- Purpose: close the rear of a sheet-steel loudspeaker box, and come off for service.
- Datum: the centre of the box's open rear, in the plane of its rim.
- The opening is 192.6 mm square inside.
- The left and right walls each have two 3.4 mm holes, 65 mm above and below the datum and 10 mm in from the rim, for 2.9 mm tapping screws.
- The loudspeaker's magnet ends 29.8 mm inside the rim.
- On the platform, a 40 mm wide upright of the railing stands 2 mm behind the rim. The box is screwed to the deck from below.
- It must not rattle with a 15 W speaker. The upper and lower edges can be touched.
- Coated like the box, for indoor use. We need 80 a year.

The screws come in through the side walls, so the cover needs something behind those walls to bite into. I fold a 1.2 mm DC01 sheet into a shallow channel: a flat back with a 20 mm flange at left and right. Laser and brake need no tooling of their own.

The 2.3 mm pilot holes lie 10 mm from the back's outer face, so the back ends flush with the rim. The flanges also stay well clear of the magnet. They need 20 mm to slide out, and the upright leaves 2, so the box must be unscrewed from the deck before the back can come off.

Across the flanges it measures 192.0, which is 0.6 less than the opening. A back of the full 192.6 is too wide: about 0.07 mm of coat on each of the four faces that meet makes an overlap of some 0.3 mm. The flanges' ends can spring in, but at the bends the back can't give, and it would have to force the box walls apart. At 192.0, some 0.3 mm of play is left in all after coating. The screws then draw walls and flanges together, which helps against rattle. The height is 191.6, for 0.5 mm of clearance at top and bottom. Those two edges are broken by 0.3 mm.

The part in build123d (millimetres):

```python
"""Speaker back. Its upper and lower edges are broken."""

import math
from build123d import *

EDGE_BREAK = 0.3                                             # on the cut edges that a hand meets
SPEAKER_BOX = 195
BOX_SHEET = 1.2
BOX_BEND = 1.2
BACK_FLANGE, BACK_SCREWS = 20, 65
BACK_PLAY = 0.3                                              # at left and right, before coating


def corners(x, y):
    return [(a * x, b * y) for b in (-1, 1) for a in (-1, 1)]


def k_factor(radius, thick):
    return 0.38 if radius <= thick else 0.43 if radius <= 3 * thick else 0.5


def allowance(angle, radius, thick):
    return math.radians(abs(angle)) * (radius + k_factor(radius, thick) * thick)


def bend_line(face, radius, thick, angle=90):
    """Where the middle of a bend lies in the flat, if the outer faces meet that far out; and where the flange's outer face starts."""
    setback, length = (radius + thick) * math.tan(math.radians(abs(angle) / 2)), allowance(angle, radius, thick)
    return face - setback + length / 2, face - 2 * setback + length


def folded(flat, thick, bends):
    """Sheet metal from its flat. A bend is (from, to, angle, inside radius); its flange lies left of the line. Inner bends come first."""
    folds, faces, parts = [], flat, []
    for start, end, angle, radius in bends:
        a, b, length = Vector(start), Vector(end), allowance(angle, radius, thick)
        along = (b - a).normalized()
        out = Vector(-along.Y, along.X)
        band = Plane((a + b) / 2, x_dir=along, z_dir=(0, 0, 1)) * Face.make_rect((b - a).length + 0.2, length)
        axis = Axis(a - out * length / 2 + Vector(0, 0, thick + radius if angle > 0 else -radius), along)
        for zone in (flat & band).faces():
            root = zone.edges().sort_by(Axis((0, 0, 0), out))[0]
            parts.append((zone.center() - out * length / 4, Solid.revolve(Face.extrude(root, (0, 0, thick)), abs(angle), axis if angle > 0 else Axis(axis.position, -along))))
        folds.append((a, out, length, axis, angle))
        faces = faces - band
    parts += [(face.center(), Solid.extrude(face, (0, 0, thick))) for face in faces.faces()]
    for a, out, length, axis, angle in folds[::-1]:
        parts = [(spot, solid.translate(-out * length).rotate(axis, angle) if (spot - a).dot(out) > 0 else solid) for spot, solid in parts]
    first, *rest = [solid for _, solid in parts]
    return first.fuse(*rest, tol=1e-4).clean()


def speaker_back_flat():
    half = SPEAKER_BOX / 2 - BOX_SHEET
    line, start = bend_line(half - BACK_PLAY, BOX_BEND, BOX_SHEET)
    with BuildSketch() as flat:
        Rectangle(2 * (start + BACK_FLANGE), 2 * half - 1)
        with Locations(*corners(start + BACK_FLANGE / 2, BACK_SCREWS)):
            Circle(1.15, mode=Mode.SUBTRACT)
    return flat.sketch, BOX_SHEET, [((line, half), (line, -half), 90, BOX_BEND), ((-line, -half), (-line, half), 90, BOX_BEND)]


with BuildPart() as back:
    add(folded(*speaker_back_flat()))
    lower, *_, upper = back.edges().filter_by(lambda edge: edge.length > 1.5 * BOX_SHEET).group_by(Axis.Y, tol_digits=2)
    chamfer([*lower, *upper], EDGE_BREAK)

result = back.part
```
